Two of these hang a floating brush head on a robot; at 200 robots that is 400 a year. The hinge pin is the datum: 12 mm stainless, horizontal, and pulled out by hand whenever the head comes off.

The head's beam has a flat face 45 mm from the pin's axis, 40 mm high, with two slots for M5 nuts 10 mm above and below the axis. A 4 mm dowel in the middle must fix the lug's place along the beam; 5 mm of it stands in the beam. Leave room for a hexagon key at every screw.

On the same pin, 0.5 mm to one side, is the chassis's own eye, with a 20 mm radius. The head swings 25° in all, so whatever passes in front of that eye must clear it. Expect about 100 N per lug from the brush, with grit and water always present.

Strength hardly matters here: 100 N on a 12 mm pin in a 12 mm thick eye is 0.7 MPa. Wear, alignment and screw access set the shape.

I make it a T, milled from 60 × 40 bar in 6061, one cheek in each set-up, so the bar's own section becomes the foot. The foot is 9 mm thick and fills the beam's 40 mm face. Its four screws sit 20 mm either side of centre, which leaves nearly 10 mm between an M5 head and the web for the key. The foot's near side is 36 mm from the pin, and even with 5 mm screw heads it clears the neighbouring eye by 11 mm.

The hole is 12.2 mm, loose enough for a gritty pin to come out by hand, and chamfered at both ends. The dowel's hole is 8 mm deep in the foot. The part is tumbled and anodised.

CAD program (FreeCAD, mm):

```python
"""Head lug."""

import FreeCAD as App
import Part
from FreeCAD import Vector

CLEAR = {3: 3.4, 4: 4.5, 5: 5.5, 6: 6.6, 10: 10.5}
LEAD_IN = 0.5
PROFILE_H = 40
ROW = 10
DOWEL_D = 4
DOWEL_SUNK = 7
BEAM_BACK = 45
LUG_T = 12
FOOT_W = 60
FOOT_T = 9
FOOT_SPAN = 40
PIN_HOLE = 12.2
SIDES = (-1, 1)
X = Vector(1, 0, 0)
Y = Vector(0, 1, 0)


def grid(width, height, centre=(0, 0)):
    return [(centre[0] + i * width / 2, centre[1] + j * height / 2) for i in SIDES for j in SIDES]


def bore(at, along, d, depth):
    """A tool for a hole; it starts a little outside the face."""
    return Part.makeCylinder(d / 2, depth + LEAD_IN, at - along * LEAD_IN, along)


def foot_holes(reach):
    return [bore(Vector(reach, y, z), -X, CLEAR[5], FOOT_T + LEAD_IN) for y, z in grid(FOOT_SPAN, 2 * ROW)]


def dowel_seat(reach):
    return bore(Vector(reach, 0, 0), -X, DOWEL_D, DOWEL_SUNK + 1)


reach = BEAM_BACK

root, half = reach - FOOT_T, PROFILE_H / 2

# Lug with a round end about the pin
side = -LUG_T / 2
a = Vector(0, side, -half)
b = Vector(root, side, -half)
c = Vector(root, side, half)
d = Vector(0, side, half)
outline = Part.Wire([
    Part.LineSegment(a, b).toShape(),
    Part.LineSegment(b, c).toShape(),
    Part.LineSegment(c, d).toShape(),
    Part.Arc(d, Vector(-half, side, 0), a).toShape(),
])
lug = Part.Face(outline).extrude(Y * LUG_T)

foot = Part.makeBox(FOOT_T, FOOT_W, PROFILE_H, Vector(root, -FOOT_W / 2, -half))
part = lug.fuse(foot).removeSplitter()

pin_hole = bore(Vector(0, LUG_T / 2, 0), -Y, PIN_HOLE, LUG_T + LEAD_IN)
part = part.cut([pin_hole, *foot_holes(reach), dowel_seat(reach)])

pin_edges = [e for e in part.Edges if isinstance(e.Curve, Part.Circle) and abs(e.Curve.Radius - PIN_HOLE / 2) < 0.01]
part = part.makeChamfer(LEAD_IN, pin_edges)

result = part
Part.show(result)
```
